On a forklift's mast, each lift chain ends in a bolt through a small level lug. The lug is 25 thick and 47 deep, and is welded by one end to an upright arm plate. Alone it would bend at that weld. Design the piece that backs it up; 300 a year.

Datum: the chain's centre line and the lug's underside. The lug runs from 25 inboard to the arm's face, 50 outboard. The arm is 15 thick and 150 tall, from the same underside. Lug and arm both end 25 behind the chain, and your part goes on there. A chain wheel comes down in front and reaches 4 behind the chain line. A cross plate of the moving mast comes down to 203 above the datum.

The chain pulls up with 6.4 kN at rated load, and 9.5 if the carriage jams at relief pressure.

The lug fails the easy way, bending over its thickness: 9.5 kN x 50 mm on a section 47 x 25 is about 97 MPa, right at a weld. A plate set upright across the back of lug and arm takes the same moment on edge. At 15 x 150 mm it sees about 8 MPa.

So the part is a plain rectangle, 90 wide and 150 high. The width runs from the lug's free end to the arm's outer face, so both edges are covered and can be welded. The height matches the arm and stays 53 below the moving cross plate. Behind the chain line it leaves the wheel 21 mm.

It is S355 like its neighbours, 15 mm thick like the arm, laser cut with 4 mm corners and tumbled. It needs no machining, and is powder coated with the mast.

The model, in FreeCAD:

```python
"""Anchor back.

Drawn flat, in the truck's measures: x outward from its middle, y up from the floor, z through the plate.
The chain's centre line is at x = 260, the lug's underside at y = 1880.
"""

import FreeCAD as App
import Part
from FreeCAD import Vector

MAST_X = 410
UPRIGHT_W = 100
TIE_T = 15
ANCHOR_Z = 1880
ANCHOR_H = 150
ANCHOR_X = 235


def span(x0, x1, y0, y1, thickness, radius):
    """A plate from z = 0 with its four upright edges rounded."""
    plate = Part.makeBox(x1 - x0, y1 - y0, thickness, Vector(x0, y0, 0))
    corners = [e for e in plate.Edges if e.BoundBox.ZLength > thickness / 2]
    return plate.makeFillet(radius, corners)


result = span(ANCHOR_X, MAST_X - UPRIGHT_W + TIE_T, ANCHOR_Z, ANCHOR_Z + ANCHOR_H, TIE_T, 4)
Part.show(result)
```
